We need a support for the removable liner in a steamer's cavity, one on each side wall. A food tray slides inside the liner, and the same part must stop that tray from tipping when it is drawn out.

Measure from the flat stainless wall and from the liner's underside. The liner's side stands 3 mm off the wall and is 29 mm high. The tray's side is 1 mm sheet, its outer face 5 mm off the wall and its top edge at 33 mm; it must slide freely. The wall is 379 mm deep.

Each side carries about 30 N down. With the tray two thirds out, its side pushes up with 18 N. Hot condensate and daily wiping. Two per machine, 3,000 a year; one part should serve both walls.

The liner needs a ledge below it and the tray needs a stop above it, at a fixed distance. A channel gives both in one piece: 1 mm 304, laser cut and folded, 356 mm long. Its 36 mm web lies flat on the wall, where spot-welding electrodes can reach it.

The lips are 34 mm apart inside, so the upper one clears the tray's edge by 1 mm. The tray slides freely and can only tilt slightly before it is held.

Both lips reach 12.5 mm from the wall. The upper one covers the whole thickness of the tray's side, 5 to 6 mm out, with 6.5 mm to spare. The 18 N acts about 4.5 mm from the web; if a 20 mm length of lip carries it, the stress is 18 × 4.5 / (20 × 1² / 6) = 24 MPa, which is low for 304.

Both ends are alike, so turning the rail end for end makes it fit the other wall.

The part in FreeCAD (millimetres):

```python
"""Liner rail, as it lies on the right wall.

x runs from the cavity's middle: the wall's face is at x = 189, the liner's underside at z = 21.
"""

import FreeCAD as App
import Part
from FreeCAD import Vector

T = 1
M = T / 2
LEFT, RIGHT = 36, 414  # the cavity's walls
MID = (LEFT + RIGHT) / 2
SILL = 21
TRAY_TOP = 54
CHANNEL_L, CHANNEL_LIP, CHANNEL_TOP = 356, 12, TRAY_TOP + 1

x, z0, z1 = RIGHT - MID - M, SILL - M, CHANNEL_TOP + M


def block(d):
    """Block bounded by the sheet's centre line moved outward by d, rounded at the bends."""
    box = Part.makeBox(
        CHANNEL_LIP + d,
        CHANNEL_L,
        z1 - z0 + 2 * d,
        Vector(x - CHANNEL_LIP, -CHANNEL_L / 2, z0 - d),
    )
    bends = [
        e
        for e in box.Edges
        if abs(e.CenterOfMass.x - (x + d)) < 1e-6 and abs(e.Length - CHANNEL_L) < 1e-6
    ]
    return box.makeFillet(1.5 * T + d, bends)


rail = block(M).cut(block(-M))

result = rail
Part.show(result)
```
